- Carries 30 A from a line lead to the fixed contact of one switch pole. It is live at 600 V even with the switch off.
- Distances in mm along the strap from the terminal's axis.
- Terminal, at 0: an M5 screw from the front clamps a ring for 8 AWG wire. The moulded floor below has a pocket 10 across and 6 deep here.
- Fixing, at 12: one 4.8 screw into the floor.
- Contact, at 54.3: a silver pad 10 x 4, brazed on with its long side across the strap. The moving contact strikes it with up to 52 N.
- Side ribs on the floor, 13.3 apart, from 28 to 40.
- A baffle crosses at 20, with an opening 13.6 wide and 3.3 high.
- Room behind the terminal: 14.5 to the lead's hole.
- The terminal joint must not loosen as the moulding ages. Arc heat at the contact end.
- 3,000 a year, three in each switch.

The joint that matters is the terminal. If its screw went into the moulded floor, the plastic would relax and the joint would run hot. So the strap has a 6.4 mm hole for an M5 clinch nut, and ring and copper are clamped metal to metal. A separate 5.5 mm hole takes the screw that only holds the strap down.

Copper ETP, 13 x 3 mm, is laser cut flat and silver plated. The narrowest place between terminal and contact is beside the fixing hole: (13 − 5.5) x 3 = 22.5 mm², or 30 / 22.5 = 1.3 A/mm², which adds little heat.

The width leaves 0.15 mm a side between the floor's ribs, so one screw is enough and the strap can't swing the contact out of line. It also leaves 1.5 mm beyond each end of the pad for brazing. The strap is 66.8 mm long, 7.5 mm past the terminal and 5 mm past the contact's middle. Corners are rounded to 2 mm.

The part in OpenSCAD (millimetres):

```openscad
// Line strap. x = 0 is the middle of the switch's floor, so the terminal's axis lies at x = -39; the underside is z = 0.

$fn = 96;

CLEAR_M5 = 5.5;
CLINCH_M5 = 6.4;
BAR_Y = 64;
THROW = 26;
WIPE = 7.5;
ARM_PIVOT = [14, 14];
ARM_NOSE = [49, 4];
STRAP_T = 3;
STRAP_W = 13;
STRAP_R = 2;
NOSE_ON = turned(ARM_PIVOT, -THROW) + turned(ARM_NOSE - ARM_PIVOT, WIPE - THROW);
PAD_Y = BAR_Y - NOSE_ON.x;
STRAP_Y = -27;
LINE_Y = -39;

function turned(v, a) = [v.x * cos(a) - v.y * sin(a), v.x * sin(a) + v.y * cos(a)];

module holes(d, places) {
    for (p = places)
        translate(p) circle(d = d);
}

// A copper strap. Its terminals have clinch nuts, so that no moulding lies in their grip.
module strap(start, end, fixing, terminals) {
    linear_extrude(STRAP_T)
        difference() {
            translate([(start + end) / 2, 0])
                offset(r = STRAP_R)
                    square([end - start - 2 * STRAP_R, STRAP_W - 2 * STRAP_R], center = true);
            holes(CLEAR_M5, [[fixing, 0]]);
            holes(CLINCH_M5, [for (x = terminals) [x, 0]]);
        }
}

strap(LINE_Y - 7.5, PAD_Y + 5, STRAP_Y, [LINE_Y]);
```
